- Clamps two legs of a cooling tube into the underside of a motor housing and guards them from knocks.
- Datum: the housing's flat underside; along from the front end of the straight legs, across from the centre line.
- Tube: copper, 10 mm outside. Its legs run 22.4 mm each side of centre, axes 1.6 mm above the datum plane, straight for 79 mm, then bend away at both ends.
- Above, the legs lie in channels filled with heat-conducting adhesive.
- M3 threads in the housing, 4.75 mm deep, at 9, 39 and 69 mm along and 14 mm each side.
- Robot shaking, spatter, the odd blow. At most 7 mm may hang below the housing.
- One per actuator, 400 a year.

The tube must be pressed evenly into its adhesive, and a thin strap would touch it only in places. A plate 78 mm long covers almost the whole straight run and stops short of the rear bends. Its 57 mm width reaches just past both legs.

Two round beds of 5 mm radius match the tube. They are cut 3.4 mm deep by a ball mill, which leaves 1.6 mm of the 5 mm plate below the tube. Six M3 screws between the legs draw it up. Their heads sink 3 mm, so nothing catches underneath, and 2 mm remains below each head. A 6 mm screw then reaches 4 mm into the thread without bottoming.

6061 plate is light, mills quickly and takes the same paint as the housing.

The part in CadQuery (millimetres):

```python
"""Tube carrier. Lies as in the product; z = 0 bears on the housing's underside."""

import math
import cadquery as cq

FRAME = 78
BARREL_R = 38.5
RIB_IN = 27.5
TUBE_D = 10
TUBE_BED = 0.1
CHANNEL_R = TUBE_D / 2 + TUBE_BED
CHANNEL_X = RIB_IN - CHANNEL_R
CHANNEL_Y = math.sqrt((BARREL_R + CHANNEL_R) ** 2 - CHANNEL_X ** 2)
CLEARANCE = {2.5: 2.9, 3: 3.4, 4: 4.5, 6: 6.6, 8: 9}
PLATE_L = 78
PLATE_W = 57
PLATE_T = 5
PLATE_R = 4
PLATE_SCREWS = [(s, y) for s in (9, PLATE_L / 2, PLATE_L - 9) for y in (-14, 14)]
PLATE_SINK = (6, 3)


tubes = (
    cq.Workplane("YZ")
    .pushPoints([(y, FRAME / 2 - CHANNEL_Y) for y in (-CHANNEL_X, CHANNEL_X)])
    .circle(TUBE_D / 2)
    .extrude(PLATE_L)
)

plate = (
    cq.Workplane("XY", origin=(PLATE_L / 2, 0, 0))
    .rect(PLATE_L, PLATE_W)
    .extrude(-PLATE_T)
    .edges("|Z")
    .fillet(PLATE_R)
    .cut(tubes)
    .faces("<Z")
    .workplane(origin=(0, 0, -PLATE_T))
    .pushPoints(PLATE_SCREWS)
    .cboreHole(CLEARANCE[3], PLATE_SINK[0], PLATE_SINK[1], PLATE_T)
)

result = plate
```
